- Purpose: to damp the sway of a hanging rope where it leaves the winding head of a crystal puller, while letting it run up and down freely.
- Rope: bare stranded tungsten, 4 ±0.1 mm, on the pocket's axis. It must not be scratched or oiled.
- Pocket, measured from its upper shoulder: 23.3 mm across and 21.5 mm long to the cap, corner radii up to 1.5 mm, with a 14 mm opening at each end. The part has to stay in it.
- The rope's end fittings, 6 and 7.5 mm across, must not pass through the part. It is threaded on before they are fitted.
- Temperature: 20 to 100 °C.
- Atmosphere: 0.05 mbar, then argon at low pressure, above a melt that dust would spoil.
- Yearly need: 3,000.

Rubbing on bare tungsten in vacuum, without oil, calls for a soft material that slides dry. PTFE does, and 100 °C is far below its limit of 260 °C. It can't be injection moulded, so the sleeve is turned and drilled from rod. The parted end is faced in a second set-up because both ends are seats.

From 20 to 100 °C PTFE grows about 1.3%, of which 0.4% is a jump just above 20 °C. The 23 mm diameter gains about 0.3 mm, so the hot sleeve just fills the 23.3 mm pocket. It needn't move in there, and the rope stays free: even on a sleeve turned 0.1 mm over size, the squeeze narrows the bore by less than 0.1 mm, which leaves over 0.3 mm of play. The 21 mm length gains about 0.3 mm within 21.5 mm.

The 4.5 mm bore leaves 0.4 to 0.6 mm of play over the rope's tolerance. The rope runs free when it hangs straight and touches the wall when it sways. Both end fittings are too wide to enter.

Chamfers of 0.5 mm at the bore keep the strands off a sharp edge. The 2 mm outer radii clear the pocket's corners and leave flat seats out to 19 mm, beyond the openings.

CAD program (build123d, mm):

```python
"""Damping sleeve."""

from build123d import *

SLEEVE_D, SLEEVE_L, SLEEVE_R = 23, 21, 2
SLEEVE_BORE, SLEEVE_MOUTH = 4.5, 0.5

with BuildPart() as sleeve:
    with BuildSketch(Plane.YZ):
        Circle(SLEEVE_D / 2)
        Circle(SLEEVE_BORE / 2, mode=Mode.SUBTRACT)
    extrude(amount=SLEEVE_L)
    chamfer(sleeve.edges().filter_by(GeomType.CIRCLE).group_by(SortBy.RADIUS)[0], SLEEVE_MOUTH)
    fillet(sleeve.edges().filter_by(GeomType.CIRCLE).group_by(SortBy.RADIUS)[-1], SLEEVE_R)

result = sleeve.part
```
